This panel is one side wall of a welding cart's cabinet: two per cart, 2,000 a year. It carries half of two 45 kg machines, plus hung rods and leads. The lower machine needs air through it.

Datum: deck surface, mid-length, inner face. Sizes are forward/height, or outboard/height on the end faces, which lie at ±280.
- Deck: M8 at ±263, 19.5 outboard; deck edge 37 outboard.
- Shelves, rising 5° forward: M8 at 0 and ±188, middle bolts 305.5 and 783.5 high.
- Handle: M8 at 188/767 and 265/774.
- Fittings: M8 at 0 and ±155, heights 86, 369, 732.
- Keeper: M5 at 246/52 and 246/272.
- Badge: 4 mm rivets at ±97/152 and ±106/208.
- Rear face: M5 at 19.5/159, 429, 799.
- Front face: hinges, M4 at 11.5/25, 79, 245, 299; torch holders, M8 at 19.5/582 and 682.

Nearly every neighbour bolts to a face or an edge, so I make a 2 mm mild steel sheet with 37 mm flanges turned outward at the front, rear and foot. They take no room from the machines. It is laser cut, folded and powder coated.

A 414 x 322 mm window gives the air and saves about 2 kg. It leaves a 73 mm post at each end. Post and flange together have about 216 mm² of section, so half the machines' weight, 445 N, gives about 2.1 MPa even if one post took it all. The flanges are there for stiffness and bolting. The foot bolts sit right under the posts.

I repeat the holes symmetrically end to end, so one shape serves both sides. That leaves spare shelf holes, and the handle's inner bolt uses one of them. They don't let the shelves slope the other way on this cart: the handle blocks the upper shelf, and the door and its keeper block the lower one. A column of eleven holes down each upright flange lets the torch holders move in 25 mm steps. M8 holes are 9.5 mm square, to stop carriage bolts from turning.

The part in FreeCAD (millimetres):

```python
"""Side panel. Symmetric end to end, so that it serves on either side.

The panel stands on the deck at z = 0, and outboard is -y. The heights below count from the floor, deck_z lower.
"""

import FreeCAD as App
import Part
from FreeCAD import Vector
from math import radians, tan

t = 2
bend_r = 2
relief = 2
edge_r = 4
corner = t + bend_r + relief  # a bend stops this far short of a corner
square_hole = 9.5
screw_hole = 6
rivet_hole = 4.4
deck_z = 131
panel_l, top_z, flange, flange_r = 560, 960, 37, 15
window_l, window_z, window_h, window_cut = 414, 682, 322, 27
fitting_pitch, tray_z, sill_z, lintel_z = 155, 217, 500, 863  # three rows of three holes for the fittings
foot_x, keeper_xs, hinge_zs = 263, (246, 266), (183, 403)
row_pitch, row_count = 25, 11  # holes down the upright flanges
shelf_w = 356
slope, shelf_zs, shelf_bolt_x = 5, (436.5, 914.5), 188
arm_drop = 33
arm_bolt_x = 265
back_screw_zs = (290, 560, 930)
badge_z = 313
badge_rivets = [(s * x, z) for s in (-1, 1) for x, z in ((97, -30), (106, 26))]
hinge_pitch = 54
hinge_screw = 13
hinge_hole = 5
door_w = 350
rise = tan(radians(slope))
inner_y, outer_y = shelf_w / 2, shelf_w / 2 + t  # the faces of a side panel
flange_y = outer_y + (flange - t) / 2  # the middle of a side panel's flange
row_zs = [lintel_z - i * row_pitch for i in range(row_count)]
fitting_xs = (-fitting_pitch, 0, fitting_pitch)
arm_z = shelf_zs[1] - arm_drop  # where the arm's line meets x = 0
hinge_y = -(inner_y + door_w / 2) / 2
hinge_screw_zs = [z + s * hinge_pitch / 2 for z in hinge_zs for s in (-1, 1)]

height = top_z - deck_z
shelf_holes = [(x, z + s * x * rise) for z in shelf_zs for x in (-shelf_bolt_x, shelf_bolt_x) for s in (-1, 1)]


def edges_at(shape, y, z=None):
    """The edges whose middle lies at y and, if given, at z."""
    return [
        e for e in shape.Edges
        if abs(e.CenterOfMass.y - y) < 0.1 and (z is None or abs(e.CenterOfMass.z - z) < 0.1)
    ]


# the web and its upright flanges
middle_z = (corner + height) / 2
channel_inside = Part.makeBox(
    panel_l - 2 * t, flange - t, height - corner, Vector(-panel_l / 2 + t, -flange, corner)
)
channel_inside = channel_inside.makeFillet(bend_r, edges_at(channel_inside, -t, middle_z))
channel = Part.makeBox(panel_l, flange, height - corner, Vector(-panel_l / 2, -flange, corner))
channel = channel.makeFillet(bend_r + t, edges_at(channel, 0, middle_z)).cut(channel_inside)
channel = channel.makeFillet(flange_r, edges_at(channel, -flange, height))

# the posts stand on the deck
posts = [
    Part.makeBox(t, flange - corner, corner, Vector(x, -flange, 0))
    for x in (-panel_l / 2, panel_l / 2 - t)
]

# the foot, folded outward along the web's lower edge
foot_l = panel_l - 2 * corner
foot_inside = Part.makeBox(foot_l, flange - t, corner - t, Vector(-foot_l / 2, -flange, t))
foot_inside = foot_inside.makeFillet(bend_r, edges_at(foot_inside, -t, t))
foot = Part.makeBox(foot_l, flange, corner, Vector(-foot_l / 2, -flange, 0))
foot = foot.makeFillet(bend_r + t, edges_at(foot, 0, 0)).cut(foot_inside)

panel = channel.fuse(posts + [foot]).removeSplitter()

# the inside corners of the reliefs: at the ends of the foot, and at the posts
foot_corners = edges_at(panel, -t / 2, corner)
post_corners = edges_at(panel, -corner, corner)
panel = panel.makeFillet(0.75 * relief, foot_corners + post_corners)

window = Part.makeBox(
    window_l, 4 * t, window_h, Vector(-window_l / 2, -2 * t, window_z - deck_z - window_h / 2)
)
window = window.makeChamfer(window_cut, edges_at(window, 0))
window = window.makeFillet(edge_r, edges_at(window, 0))
panel = panel.cut(window)

# holes through the web
web_squares = (
    shelf_holes
    + [(0, z) for z in shelf_zs]
    + [(s * arm_bolt_x, arm_z + arm_bolt_x * rise) for s in (-1, 1)]
    + [(x, z) for x in fitting_xs for z in (tray_z, sill_z, lintel_z)]
)
web_rounds = (
    [(s * x, z, screw_hole) for s in (-1, 1) for x in keeper_xs for z in hinge_zs]
    + [(x, badge_z + z, rivet_hole) for x, z in badge_rivets]
)
holes = [
    Part.makeBox(
        square_hole, 4 * t, square_hole,
        Vector(x - square_hole / 2, -2 * t, z - deck_z - square_hole / 2),
    )
    for x, z in web_squares
]
holes += [
    Part.makeCylinder(d / 2, 4 * t, Vector(x, -2 * t, z - deck_z), Vector(0, 1, 0))
    for x, z, d in web_rounds
]

# holes through both flanges
flange_rounds = (
    [(inner_y - flange_y, z, screw_hole) for z in back_screw_zs]
    + [(inner_y + hinge_y - hinge_screw, z, hinge_hole) for z in hinge_screw_zs]
)
holes += [
    Part.makeBox(
        2 * panel_l, square_hole, square_hole,
        Vector(-panel_l, inner_y - flange_y - square_hole / 2, z - deck_z - square_hole / 2),
    )
    for z in row_zs
]
holes += [
    Part.makeCylinder(d / 2, 2 * panel_l, Vector(-panel_l, y, z - deck_z), Vector(1, 0, 0))
    for y, z, d in flange_rounds
]

# holes through the foot
holes += [
    Part.makeBox(
        square_hole, square_hole, 3 * t,
        Vector(s * foot_x - square_hole / 2, inner_y - flange_y - square_hole / 2, -t),
    )
    for s in (-1, 1)
]

result = panel.cut(holes)
Part.show(result)
```
